A MIG torch must be fixed to the robot's tool flange without its welding voltage reaching the arm.

The flange is steel with a 50 mm bore. Its 62 mm spigot stands 5 mm proud of a 75 mm shoulder, and its face has eight M4 threads, 8 mm deep, on a 56 mm circle. A 4 mm dowel on the same circle, midway between two threads, stands out 2 mm. The torch ends in an aluminium flange, 90 mm across and 8 mm thick, with a 44 mm spigot, 3 mm long, and four 5.5 mm holes on a 76 mm circle, the nearest two 45° to either side of the dowel. Its face has to lie 12 mm ahead of the robot's.

The tool may weigh 12 kg, with its centre of mass 87 mm ahead of the flange, and twist the joint with 9.8 N m. The torch gets warm, and spatter lands here. 4,000 pieces a year.

Insulation decides this part: no metal may bridge the two flanges. So it is a solid ring of phenolic laminate, which insulates, stands the warmth and holds a thread. It is turned from plate, 94 mm across, so that the screws stand square to its layers; in a wound tube they would run along the layers and could split them.

A 62 mm recess, 4 mm deep, centres it on the robot, and a 44 mm bore centres the torch.

The two sets of screws never meet. Eight M4 go into the robot's flange, with their heads sunk 2.5 mm below the torch's face. The torch's four M5 × 20 end in the laminate, 5 mm short of the flange's shoulder. The dowel's hole is blind.

The load is small for it. The twist puts the centre of mass 9.8 / (12 × 9.81) = 0.083 m off the axis, and so 0.12 m from the middle of the flange. At the worst tilt that makes 12 × 9.81 × 0.12 = 14 N m, or about 4 × 14 / (4 × 0.076) = 184 N on the worst torch screw, which has 12 mm of thread.

The model, in build123d:

```python
"""Torch mount. x runs along the flange's axis toward the torch, and the robot's flange face lies at x = 100."""

import math
from collections import namedtuple
from build123d import *

FLANGE_X = 100
CENTRE = (0, 0)
LEAD_IN = 0.5
WAYS = {"+X": (1, 0, 0), "-X": (-1, 0, 0), "+Y": (0, 1, 0), "-Y": (0, -1, 0), "+Z": (0, 0, 1), "-Z": (0, 0, -1)}
PITCH = {3: 0.5, 4: 0.7, 5: 0.8, 6: 1, 8: 1.25, 10: 1.5, 12: 1.75, 16: 2}
CLEARANCE = {3: 3.4, 4: 4.5, 5: 5.5, 6: 6.6, 8: 9, 10: 11, 16: 18}
CAP_HEAD = {3: (5.5, 2.5), 4: (7, 3), 5: (8.5, 4), 6: (10, 5), 8: (13, 6), 10: (16, 8), 16: (24, 14)}  # ISO 4762: head, key
DRILL_POINT = 140
Bolts = namedtuple("Bolts", "way level spots size length grip")  # level: where the thread begins
Dowels = namedtuple("Dowels", "way level spots d length sunk slotted", defaults=(False,))  # sunk: how far they stand in the face at level
Holes = namedtuple("Holes", "way level spots kind d depth drilled head lift sink", defaults=(0, 0, 0, 0))
Groove = namedtuple("Groove", "way top floor r width angles")  # round the axis; without angles, all round
Round = namedtuple("Round", "axis start outside inside")  # outside, inside: (diameter, level at which it ends)


def sign(way):
    return 1 if way[0] == "+" else -1


def point(way, level, spot=CENTRE):
    u, v = spot
    return {"X": (level, u, v), "Y": (u, level, v), "Z": (u, v, level)}[way[-1]]


def site(way, level, spot=CENTRE, turn=0):
    """The place on a face, with z along way."""
    across = (0, 1, 0) if way[1] == "X" else (1, 0, 0)
    return Location(Plane(point(way, level, spot), across, WAYS[way])) * Rot(0, 0, turn)


def polar(r, angle, centre=CENTRE):
    return centre[0] + r * math.cos(math.radians(angle)), centre[1] + r * math.sin(math.radians(angle))


def ring(pcd, count, phase=0, centre=CENTRE):
    return [polar(pcd / 2, phase + 360 * k / count, centre) for k in range(count)]


def tapped(bolts, through=0):
    """The threads for a set of screws: blind, or through a wall of that thickness."""
    depth = math.ceil(bolts.length - bolts.grip + 1.5 * PITCH[bolts.size])
    drilled = 0 if through else math.ceil(depth + 2 * PITCH[bolts.size])
    return Holes(bolts.way, bolts.level, bolts.spots, "tap", bolts.size, through or depth, drilled)


def cleared(bolts, counterbore=0, past=0):
    """The clearance holes for a set of screws, with counterbores of that depth."""
    level = bolts.level + sign(bolts.way) * bolts.grip
    head = math.ceil(CAP_HEAD[bolts.size][0] + 1) if counterbore else 0
    return Holes(bolts.way, level, bolts.spots, "drill", CLEARANCE[bolts.size], bolts.grip + past, 0, head, counterbore)


def spun(points):
    """A solid of revolution about z from (radius, z) corners."""
    corners = [p for p, q in zip(points, points[1:] + points[:1]) if p != q]
    return Solid.revolve(Face(Wire.make_polygon([(r, 0, z) for r, z in corners])), 360, Axis.Z)


def drill(*sets):
    """Cuts sets of holes into the piece being built."""
    cutters = []
    for h in sets:
        core = (h.d - PITCH[h.d] if h.kind == "tap" else h.d - 0.2 * (h.kind == "ream")) / 2
        mouth = [(0, h.lift), (h.head / 2, h.lift), (h.head / 2, 0), (h.d / 2, 0)] if h.head else [(0, h.lift), (h.d / 2, h.lift)]
        if h.sink:
            mouth[-1:] = [(h.d / 2 + h.sink, mouth[-1][1]), (h.d / 2 + h.sink, 0), (h.d / 2, -h.sink)]
        tip = core / math.tan(math.radians(DRILL_POINT / 2))
        floor = [(core, -h.depth), (core, -h.drilled), (0, -h.drilled - tip)] if h.drilled else [(0, -h.depth)]
        cutter = spun(mouth + [(h.d / 2, -h.depth)] + floor)
        cutters += [site(h.way, h.level, spot) * cutter for spot in h.spots]
    add(cutters, mode=Mode.SUBTRACT)


def groove(g):
    """Cuts a ring groove or a curved slot into the piece being built."""
    with BuildSketch(Plane(site("+" + g.way[1], g.floor))) as sketch:
        if g.angles:
            SlotArc(Edge.make_circle(g.r, start_angle=g.angles[0], end_angle=g.angles[1]), g.width)
        else:
            Circle(g.r + g.width / 2)
            Circle(g.r - g.width / 2, mode=Mode.SUBTRACT)
    extrude(sketch.sketch, abs(g.top - g.floor), WAYS[g.way], mode=Mode.SUBTRACT)


def contour(piece, side):
    """(radius, level) corners along the outside (1) or the inside (-1) of a turned piece, its edges broken."""
    steps = piece.outside if side > 0 else piece.inside or [(0, piece.outside[-1][1])]
    points, level = [], piece.start
    for k, (d, end) in enumerate(steps):
        first = d and (k == 0 or side * (d - steps[k - 1][0]) > 2 * LEAD_IN)
        last = d and (k == len(steps) - 1 or side * (d - steps[k + 1][0]) > 2 * LEAD_IN)
        points += [(d / 2 - side * LEAD_IN, level), (d / 2, level + LEAD_IN)] if first else [(d / 2, level)]
        points += [(d / 2, end - LEAD_IN), (d / 2 - side * LEAD_IN, end)] if last else [(d / 2, end)]
        level = end
    return points


def turned(piece):
    return site("+" + piece.axis, 0) * spun(contour(piece, 1) + contour(piece, -1)[::-1])


FLANGE_SPIGOT_D = 62
TOOL_BOLTS = Bolts("+X", FLANGE_X, ring(56, 8, 22.5), 4, 12, 5.5)
TOOL_DOWEL = Dowels("+X", FLANGE_X, [polar(28, 90)], 4, 8, 6)
TORCH_X = 112
TORCH_MOUNT = Round("X", FLANGE_X - 4, [(94, TORCH_X)], [(FLANGE_SPIGOT_D, FLANGE_X), (44, TORCH_X)])
TORCH_BOLTS = Bolts("+X", TORCH_X, ring(76, 4, 45), 5, 20, 8)
TORCH_MOUNT_HOLES = [cleared(TOOL_BOLTS, 7), tapped(TORCH_BOLTS, 16), Holes("-X", FLANGE_X, TOOL_DOWEL.spots, "drill", TOOL_DOWEL.d + 0.1, 4, 4, sink=LEAD_IN)]


def pierce(features):
    """Cuts sets of holes and slots into the piece being built."""
    for feature in features:
        (groove if isinstance(feature, Groove) else drill)(feature)


profile = TORCH_MOUNT
holes = TORCH_MOUNT_HOLES

with BuildPart() as piece:
    add(turned(profile))
    pierce(holes)

result = piece.part
```
